Two front bearings of a 24,000 rpm spindle need their outer rings clamped, and wood dust kept away from them. The steel bearing housing ends in a flat face, 74 mm across, with a 47 mm bore and four M4 threads on a 60 mm circle. From that face, outwards positive, the outer ring's face lies at -3.00 mm; the ring is solid from 42 to 47 mm in diameter, and inside that nothing may press on the bearing. A nut on the shaft turns there: 32 mm across from -3 to +3 mm, then 44 mm across to +14 mm. Nothing may rub at full speed. A tool spanner works from +15 mm outwards. The rings must stay nipped against a 38 N bearing preload. Make 3,000 a year.

A foot 46.9 mm across enters the housing and presses on the outer ring only, through a 42.4 mm bore. It is ground 3.03 mm long, so at nominal sizes the flange first stands 0.03 mm off the housing. The four screws close that gap: the rings are nipped, yet the flange seats and limits the squeeze.

That length alone does not nip every pair. Bearings of this size may each be 0.12 mm narrow, or more, so the ring's face can lie at -3.24 mm, and a 3.03 mm foot misses it by 0.21 mm. Measure the depth to the seated ring in each housing, then face the flange's back, or grind the foot if the ring lies high, until the foot is 0.03 mm longer than that depth. With narrow bearings the nut sits deeper too, and the faced cap follows it, so the two stay clear.

Against dust, the bore follows the turning nut in two steps, 32.6 and 44.6 mm, each 0.3 mm clear, with 0.5 mm between the faces. Dust has to turn two corners, and nothing touches.

The flange is 7.5 mm thick and stays clear of the spanner. M4 heads are sunk 4.3 mm, which leaves 3.2 mm of steel beneath them, or 2.96 mm where the back is faced by 0.24 mm for a ring at -3.24 mm. All of it is round, so it is turned from C45 and drilled, then the foot is ground and the rest phosphated.

The model, in build123d:

```python
"""Front cap."""

from build123d import *

LENGTH = 176
CLEAR = {4: 4.5, 5: 5.5}
COUNTERBORE = {4: (7.5, 4.3), 5: (9, 5.2)}
FRONT_BRG = (25, 47, 12)
FRONT_BRG_AT = 175
SPACER = 10
CLAMP_AT = FRONT_BRG_AT + 2 * FRONT_BRG[2] + SPACER
RING_LAND, CAP_SPIGOT = 42.4, FRONT_BRG[1] - 0.1  # the cap's foot touches the outer ring only
NOSE_D = 74
NOSE = 36
CAP_AT, CAP = LENGTH + NOSE + 0.03, 7.5  # the cap's spigot is ground to nip the outer rings by this gap, which its screws close
CAP_CIRCLE = 60  # screws of the cap
LOCK_SLEEVE = 32
LOCK_OD = 44
LOCK_STEP = 6
MAZE = 0.3


def turned(profile, mode=Mode.ADD):
    """Revolves a list of (diameter, z) about Z."""
    return revolve(Face(Wire.make_polygon([(d / 2, 0, z) for d, z in profile])), Axis.Z, mode=mode)


def diagonals(circle):
    return PolarLocations(circle / 2, 4, 45).local_locations


CAP_FOOT, CAP_STEP = CLAMP_AT - CAP_AT, CLAMP_AT + LOCK_STEP - 0.5 - CAP_AT
CAP_BACK = [(CAP_SPIGOT - 0.6, CAP_FOOT), (CAP_SPIGOT, CAP_FOOT + 0.3), (CAP_SPIGOT, 0), (NOSE_D - 0.6, 0), (NOSE_D, 0.3), (NOSE_D, CAP - 0.5)]
CAP_BACK_IN = [(RING_LAND, CAP_FOOT), (RING_LAND, CAP_FOOT + 2), (LOCK_SLEEVE + 2 * MAZE, CAP_FOOT + 2), (LOCK_SLEEVE + 2 * MAZE, CAP_STEP)]
CAP_FRONT_IN = [(LOCK_OD + 2 * MAZE, CAP), (LOCK_OD + 2 * MAZE, CAP_STEP)]

with BuildPart() as cap:
    turned([*CAP_BACK, (NOSE_D - 1, CAP), *CAP_FRONT_IN, *CAP_BACK_IN[::-1]])
    with Locations(*[Pos(Z=CAP) * at for at in diagonals(CAP_CIRCLE)]):
        CounterBoreHole(CLEAR[4] / 2, COUNTERBORE[4][0] / 2, COUNTERBORE[4][1], CAP)

result = cap.part
```
